Each headlamp of an indoor robot needs a ring that holds its lens and can be taken off by hand. Heights count forward from the front panel, on the lamp's axis.

The lamp body carries an M44 x 1 outside thread from 16 to 20.5 mm. Behind it is a cooling fin, 51 mm across, whose front face lies at 14.5. The acrylic lens has a flat rim, 40 mm across, with its front at 22 mm. From there a 37 mm dome rises to 31.5. The lens must sit tight, and the dome's light must get out.

The robot's deck passes 30.3 mm above the axis. The lamp gives 1 W, so heat is slight. The ring is in plain view. Two per robot, 100 a year.

The ring has to clamp the lens before it meets anything else. It runs from 15 to 25 mm, which leaves 0.5 mm to the fin, and its lip bears on the lens rim at 22, 1.5 mm ahead of the lamp body's end.

The lip's bore is 37.5 mm. It clears the dome by 0.25 mm all round and covers 1.25 mm of the rim.

The M44 x 1 thread runs from 15 to 20, so 4 mm or four turns engage. Between thread and lip a relief, 44.6 mm wide and 2 long, gives the threading tool room to run out.

Outside, the ring is 53 mm across, enough to grip and still 3.8 mm below the deck. Its front tapers to 42 mm.

It is turned from 6061 bar: bored and threaded from behind, then re-chucked for the cone. Since it is in view, it is polished.

The model, in OpenSCAD:

```openscad
// Lamp bezel.

$fn = 96;

LEAD_IN = 0.5;
LAMP_THREAD_D = 44;
LAMP_L = 20.5;
LENS_RIM = 2.5;
LENS_SEAT = 1;
LENS_Z = LAMP_L - LENS_SEAT;
BEZEL_D = 53;
BEZEL_FACE_D = 42;
BEZEL_BORE = 37.5;
BEZEL_FROM = 15;
BEZEL_CONE = 22;
BEZEL_TO = 25;
BEZEL_RELIEF_D = 44.6;
BEZEL_RELIEF_L = 2;
BEZEL_LIP_Z = LENS_Z + LENS_RIM;

relief = BEZEL_LIP_Z - BEZEL_RELIEF_L;

module bezel() {
    rotate_extrude()
        polygon([
            [LAMP_THREAD_D / 2, BEZEL_FROM],
            [BEZEL_D / 2 - LEAD_IN, BEZEL_FROM],
            [BEZEL_D / 2, BEZEL_FROM + LEAD_IN],
            [BEZEL_D / 2, BEZEL_CONE],
            [BEZEL_FACE_D / 2, BEZEL_TO],
            [BEZEL_BORE / 2, BEZEL_TO],
            [BEZEL_BORE / 2, BEZEL_LIP_Z],
            [BEZEL_RELIEF_D / 2, BEZEL_LIP_Z],
            [BEZEL_RELIEF_D / 2, relief],
            [LAMP_THREAD_D / 2, relief]
        ]);
}

bezel();
```
